A gearmotor on a robot's upper arm drives the elbow by chain. This sprocket passes its torque to the chain, while two bearings take the pull. Distances are from the chain's middle plane.

1. Chain: duplex 05B-2, pitch 8, rollers 5 in diameter, 3.0 between inner plates, rows at ±2.82. The driven sprocket has 14 teeth; the ratio is 1:1.
2. Bearings: two 6803, 17 x 26 x 5, from 8 to 13 on each side. Their inner rings measure 19.9 outside, and the outer rings begin at 20.3. The housings leave 0.4 of end play.
3. Gearbox shaft: 10 mm, entering from one side to 4 past the middle. Its 3 mm key stands 6.2 from the axis, with 13 mm of straight flank. The shaft must stay free to slide.
4. Room: radius 20.3 within 4.8 of the middle, radius 15 beyond; a cover at 15 on the far side.
5. Torque: 12 Nm rated, 17 peak, 20 when a brake drops; 7.5 rpm, reversing.
6. Yearly need: 200.

Fourteen teeth on 8 mm pitch give a pitch radius of 17.98 mm, so 20 Nm pulls 1,113 N. The bearings lie evenly about the chain, and each takes 556 N.

Teeth, journals and hub are one piece of C45. At 20 Nm the key presses on 13 x 1.2 mm of flank at 256 MPa, which this steel carries, and the teeth need steel for wear.

It is turned and reamed, the teeth are milled, and the keyway is broached right through. Both 17 mm journals are ground in one holding on a mandrel in the bore, so that they run true to each other and to the gearbox's shaft. The keyway leaves 1.9 mm of wall under them.

Shoulders of 19.5 mm meet the inner rings and stay clear of the outer ones. Each tooth row is 2.7 wide, to enter the chain's 3.0, and thins to 1.1 at the tip. No set screw is needed, since the bearings locate the piece endways.

The part in CadQuery (millimetres):

```python
"""J3 drive sprocket. Has a journal on each side of its teeth. Its bearings locate it, and the gearbox's keyed shaft is free to slide in it."""

import math
import cadquery as cq

BOTH = (-1, 1)
PLATE = 12.7
LEAD_IN = 0.5
B6803_BORE, B6803_WIDTH, B6803_SHOULDER = 17, 5, 19.5  # shoulder: its inner ring's abutment
BALL_PRESS = 0.01  # a ground k5 journal in its inner ring
J3_SHAFT_D = 10
KEY_W, KEY_HUB = 3, 6.4  # DIN 6885 A; hub: the keyway's floor, from the axis
J3_TEETH = 14
CHAIN_PITCH, CHAIN_ROLLER, CHAIN_ROWS = 8, 5, (-2.82, 2.82)  # 05B-2
SPROCKET_R = CHAIN_PITCH / 2 / math.sin(math.pi / J3_TEETH)
SPROCKET_OD, SPROCKET_T, SPROCKET_HUB, SPROCKET_L = 39.2, 2.7, 26, 18
SPROCKET_FACE = CHAIN_ROWS[1] + SPROCKET_T / 2
ARM_Y = 48
J3_CHAIN_Y = 68.7
DRIVE_GAP = 2 * (J3_CHAIN_Y - ARM_Y - PLATE)
RIM_R, RIM_ROOT_R, RIM_TIP_T = SPROCKET_OD / 2, (SPROCKET_OD - CHAIN_PITCH) / 2, SPROCKET_T - 0.2 * CHAIN_PITCH
TOOTH_ROWS = [[(RIM_ROOT_R, z - SPROCKET_T / 2), (RIM_R, z - RIM_TIP_T / 2), (RIM_R, z + RIM_TIP_T / 2), (RIM_ROOT_R, z + SPROCKET_T / 2)] for z in CHAIN_ROWS]
SPROCKET_RIM = [*TOOTH_ROWS[0], *[(SPROCKET_HUB / 2, s * (SPROCKET_FACE - SPROCKET_T)) for s in BOTH], *TOOTH_ROWS[1]]
DRIVE_JOURNAL_R, DRIVE_JOURNAL = (B6803_BORE + BALL_PRESS) / 2, (DRIVE_GAP / 2, DRIVE_GAP / 2 + B6803_WIDTH)
DRIVE_HUB = [(B6803_SHOULDER / 2, SPROCKET_FACE), (B6803_SHOULDER / 2, DRIVE_JOURNAL[0]), (DRIVE_JOURNAL_R, DRIVE_JOURNAL[0]),
             (DRIVE_JOURNAL_R, DRIVE_JOURNAL[1]), (J3_SHAFT_D / 2, DRIVE_JOURNAL[1])]
DRIVE_SPROCKET_PROFILE = [*[(r, -z) for r, z in DRIVE_HUB[::-1]], *SPROCKET_RIM, *DRIVE_HUB]


def is_hub_root(edge):
    """Whether an edge is where the hub's shoulder meets the outer face of a tooth row."""
    return (
        edge.geomType() == "CIRCLE"
        and abs(edge.radius() - B6803_SHOULDER / 2) < 0.01
        and abs(abs(edge.Center().z) - SPROCKET_FACE) < 0.01
    )


def sprocket_gap():
    """Tooth gap to ISO 606 through both rows, with a roller's seat toward x."""
    seat, flank, spread = 0.505 * CHAIN_ROLLER, 0.12 * CHAIN_ROLLER * (J3_TEETH + 2), 70 - 45 / J3_TEETH
    angle = math.radians(180 - spread)
    seat_end = (SPROCKET_R + seat * math.cos(angle), seat * math.sin(angle))
    flank_x = SPROCKET_R + (seat + flank) * math.cos(angle)
    flank_y = (seat + flank) * math.sin(angle)
    flank_mid, flank_end = [
        (flank_x - flank * math.cos(angle + math.radians(a)), flank_y - flank * math.sin(angle + math.radians(a)))
        for a in (15, 30)
    ]
    return (
        cq.Workplane("XY")
        .moveTo(flank_end[0], -flank_end[1])
        .threePointArc((flank_mid[0], -flank_mid[1]), (seat_end[0], -seat_end[1]))
        .threePointArc((SPROCKET_R - seat, 0), seat_end)
        .threePointArc(flank_mid, flank_end)
        .lineTo(SPROCKET_OD, 0)
        .close()
        .extrude(SPROCKET_L, both=True)
    )


sprocket = (
    cq.Workplane("XZ")
    .polyline(DRIVE_SPROCKET_PROFILE)
    .close()
    .revolve(360, (0, 0, 0), (0, 1, 0))
)
sprocket = sprocket.edges().filter(is_hub_root).fillet(0.5)
sprocket = sprocket.faces("<Z or >Z").edges(cq.selectors.RadiusNthSelector(0)).chamfer(LEAD_IN)
sprocket = sprocket.faces("<Z or >Z").edges(cq.selectors.RadiusNthSelector(-1)).chamfer(0.3)

gap = sprocket_gap()
for i in range(J3_TEETH):
    sprocket = sprocket.cut(gap.rotate((0, 0, 0), (0, 0, 1), i * 360 / J3_TEETH))

keyway = cq.Workplane("XY").box(KEY_HUB, KEY_W, 2 * DRIVE_JOURNAL[1], centered=(False, True, True))
result = sprocket.cut(keyway)
```
